Wanted: the shaft that joins motor and rotor in a directly driven mini helicopter. It turns at 5,300 rpm with up to 0.35 N m, and the hub may press down on it with 18 N. Heights are from the motor bell's lower face, in mm.

Bell and hub both have 4 mm bores and are each held by an M2 cross bolt with a plain 2 mm shank, at 2.8 and 93.5. Both bolts run in the same direction. Three ball bearings of 4 mm bore sit at 9.5 to 13.5, 19.5 to 23.5 and 56.3 to 60.3. A collar is fixed by an M3 set screw at 32.2, square to the shaft and in line with the bolts. A steel ball with a 4.05 bore slides up and down between 68 and 81. Above 100 the hub's own spindle crosses. All parts must slide on from the ends by hand. 5,000 a year.

Since bearings, collar and hub all slide on from the ends, the shaft is one plain diameter, ground to 3.99 mm, with 0.3 mm chamfers. It is 97 mm long, from the bell's lower face to 3 mm short of the spindle's room.

The material is 42CrMo4. It is turned and drilled soft, then hardened to 45 HRC and ground, so that the sliding ball does not wear it and a tumble is less likely to bend it.

The cross holes are 2.05 mm, close on the bolts' plain shanks. At 0.35 N m each shear plane of a bolt carries 0.35 / 0.004 = 88 N, or 28 MPa over 3.1 mm². The lower hole keeps 1.8 mm of steel below it. A flat 0.3 mm deep and 4 mm long, centred at 32.2, seats the set screw, so that its point does not bear on a hard round surface. The collar rests on the middle bearing and passes the hub's 18 N to it. The flat is longer than the screw's point, so along the shaft the collar holds by friction: tightened to 0.5 N m, the screw presses with about 0.5 / (0.2 x 0.003) = 830 N, which at a friction of 0.15 on both sides of the shaft holds 250 N.

The part in CadQuery (millimetres):

```python
"""Main shaft. It stands on z = 0, the bell's lower face. The constants' heights are from the floor under the helicopter, 30.5 below that face, but CROSS_BOLT_Z is from the rotor's centre."""

import cadquery as cq

ROTOR_Z = 133
SLIDE_PLAY = 0.01  # main shaft and spindle slide in their bearings, and in the anodised hub and collar
CROSS_BOLT_Z = -9
BOLT_HOLE = 2.05
SHAFT_D, SHAFT_BOTTOM, SHAFT_TOP = 4, 30.5, ROTOR_Z - 5.5
BELL_BOLT_Z = 33.3
SHAFT_FLAT, SHAFT_FLAT_L = 0.3, 4
COLLAR_Z = 60.4
COLLAR_H = 4.6

SHAFT_FLAT_Z, SHAFT_BOLTS_Z = COLLAR_Z + COLLAR_H / 2, (ROTOR_Z + CROSS_BOLT_Z, BELL_BOLT_Z)

flat = cq.Workplane(origin=(-SHAFT_D / 2, 0, SHAFT_FLAT_Z - SHAFT_BOTTOM)).box(2 * SHAFT_FLAT, SHAFT_D, SHAFT_FLAT_L)
holes = (
    cq.Workplane("YZ")
    .pushPoints([(0, z - SHAFT_BOTTOM) for z in SHAFT_BOLTS_Z])
    .circle(BOLT_HOLE / 2)
    .extrude(SHAFT_D, both=True)
)

shaft = (
    cq.Workplane("XY")
    .circle((SHAFT_D - SLIDE_PLAY) / 2)
    .extrude(SHAFT_TOP - SHAFT_BOTTOM)
    .edges("%CIRCLE")
    .chamfer(0.3)
    .cut(flat)
    .cut(holes)
)

result = shaft
```
